A battery tray is lowered by crane into its bay and must then be bolted down from above, at both ends. This piece joins the tray's upright end face, taken as y 0, to two M12 bolts in the bearer below, at x ±210 and y 30 from the tray's centreline. Guides let the tray land up to 5 mm off in either direction. The bolts have hardened washers, 35 mm across and 5 mm thick. Other guides stand on the bearer from x 320 outward on both sides, and the hatch's edge is at y 77. The tray rests on the bearer itself; in a hard stop the 685 kg push with about 2 kN, shared by both ends. Build 120 a year.

The foot only has to hold the tray in place, at about 0.5 kN a bolt, so a length of 50 x 50 x 5 mm angle does it. One leg is welded to the tray's end, and the other lies on the bearer. In S235 it is sawn to 500 mm, which leaves at least 65 mm to the guides on each side and 28 mm of steel beyond each hole.

The holes are 24 mm, so a bolt can stand 6 mm off centre and still enter. That covers 5 mm of error in one direction; with the full error in both, the tray has to be nudged. The thick washers bridge these large holes. Set 30 mm from the heel, they clear the upright leg by 7.5 mm, or by 2.5 mm if the tray lands 5 mm off. The root of the angle is tighter: rolled angle has a radius of about 7 mm there, so the flat begins 12 mm from the heel. A centred washer would clear the radius by only 0.5 mm, and one on a tray 5 mm off would ride 4.5 mm onto it and tilt. So a spot face 48 mm across is cut round each hole before the foot is welded on. It goes 0.2 mm into the lower leg, to leave no step of the radius; it takes the washer wherever the bolt can enter, and stays 1 mm off the upright leg.

The model, in build123d:

```python
"""Tray foot. The origin is on the heel at mid-length: x runs out from the tray's end (the brief's y), y up from the bearer, and z along the foot (the brief's x)."""

from build123d import *

TRAY_FOOT, TRAY_FOOT_T, TRAY_FOOT_L, TRAY_BOLT_X, TRAY_BOLT_AT = 50, 5, 500, 210, 30
TRAY_HOLE = 24
ROOT_R = 7                                                # of rolled angle
SPOT_D, SPOT_DEPTH = 48, 0.2                              # seats the washer wherever the bolt can enter


def rod(d, start, end, at=((0, 0),), plane=Plane.XY, mode=Mode.ADD):
    """Round bosses at points of a plane, between two heights above it."""
    with Locations(*[plane.location * Pos(x, y, (start + end) / 2) for x, y in at]):
        Cylinder(d / 2, abs(end - start), mode=mode)


def holes(d, start, end, at=((0, 0),), plane=Plane.XY):
    rod(d, start, end, at, plane, Mode.SUBTRACT)


def outline(points, plane=Plane.XY, rounds=()):
    """A closed sketch; rounds are (index of a corner, radius)."""
    with BuildSketch(plane) as sketch:
        with BuildLine():
            Polyline(*points, close=True)
        make_face()
        for index, radius in rounds:
            fillet(sketch.vertices().sort_by_distance(points[index])[0], radius)
    return sketch.sketch


def angle_section(w, t, rounds=()):
    return outline([(0, 0), (w, 0), (w, t), (t, t), (t, w), (0, w)], rounds=rounds)


SIDES = (1, -1)

with BuildPart() as foot:
    extrude(angle_section(TRAY_FOOT, TRAY_FOOT_T, [(3, ROOT_R)]), TRAY_FOOT_L / 2, both=True)
    holes(TRAY_HOLE, 0, TRAY_FOOT_T, [(s * TRAY_BOLT_X, TRAY_BOLT_AT) for s in SIDES], Plane.ZX)
    holes(SPOT_D, TRAY_FOOT_T - SPOT_DEPTH, TRAY_FOOT_T + ROOT_R, [(s * TRAY_BOLT_X, TRAY_BOLT_AT) for s in SIDES], Plane.ZX)   # spot faces

result = foot.part
```
